A robot's curved aluminium hood, 2 mm thick, swings up 110° about a hinge along its upper edge. Two ribs inside each hood stiffen its curve, and each also carries the screw that stops the hood when open.

Seen along the hinge line, which is the datum:
- the hood's inner face has a radius of 643 mm about a point 209 mm inboard and 608 mm below;
- the stop screw is M8. With the hood shut it sits 45 mm from the hinge, inboard and 22° below the horizontal. Its head runs in a slot in a fixed plate beside the rib;
- a fixed tube starts 64 mm inboard and reaches 30 mm down, with sheet above it at hinge height. The rib's inboard end must swing past both.

A gust or a hand pushes the open hood's free edge, 543 mm from the hinge, with 40 N; one stop may take it all. Needed: 120 a year.

Stiffening and stopping both act in one plane, so one flat profile does both. It is laser cut from aluminium 5052, the metal that welds to the hood.

The curved part is 26 mm deep and follows the hood's inner face for about 370 mm. From its upper end a tail runs inboard past the hinge to the screw's 9 mm hole. The tail stops 53 mm inboard, 11 mm short of the tube, and stays 5 mm below the sheet above.

The push gives 40 x 0.543 = 21.7 N m, so 483 N at the screw. About 50 mm further on, where the tail joins the rib, it is 23 mm deep. At 4 mm thick its modulus is 353 mm³, which gives about 68 MPa. Beside the weld 5052 softens to a yield of roughly 90 MPa, so 4 mm holds there; 2 mm, like the hood, would not.

The model, in OpenSCAD:

```openscad
// Hinge rib. Its tail carries the screw that stops the hood.
//
// x runs along the hinge line, z up and v outward (y = -v). The origin lies 111 mm outboard of the hinge line and 1,333 mm below it.

$fn = 96;

CLEAR = 9;  // clearance hole for M8, ISO 273
HOOD_R = 643;
HOOD_CENTRE = [-320, 725];
HOOD_TOP = 71;
HOOD_STOP_R = 45;
HOOD_STOP_ANGLE = 202;
QUADRANT_T = 4;
ARC_STEP = 0.5;  // degrees per facet of the hood's curve

// v and z on the hood's curve.
function on_hood(angle, r = HOOD_R) = HOOD_CENTRE + r * [cos(angle), sin(angle)];

CROWN = on_hood(HOOD_TOP);  // the left hood's hinge line
HOOD_STOP = HOOD_STOP_R * [cos(HOOD_STOP_ANGLE), sin(HOOD_STOP_ANGLE)];

module rounded(points, radius) {
    offset(r = radius) offset(delta = -radius) polygon(points);
}

// A section of the hood's curve between two radii and two angles.
module hood_sector(inner, outer, low, high) {
    polygon(concat(
        [for (angle = [low : ARC_STEP : high]) on_hood(angle, outer)],
        [for (angle = [high : -ARC_STEP : low]) on_hood(angle, inner)]
    ));
}

// Drawn in v and z, with its thickness centred on x = 0.
module rib() {
    rotate([90, 0, -90])
        linear_extrude(QUADRANT_T, center = true)
            difference() {
                union() {
                    hood_sector(HOOD_R - 26, HOOD_R, 37, HOOD_TOP - 1);
                    translate(CROWN)
                        rounded([[24, -12], [8, -6], [-53, -5], [-53, -29], [14, -29]], 5);
                }
                translate(CROWN + HOOD_STOP) circle(d = CLEAR);
            }
}

rib();
```
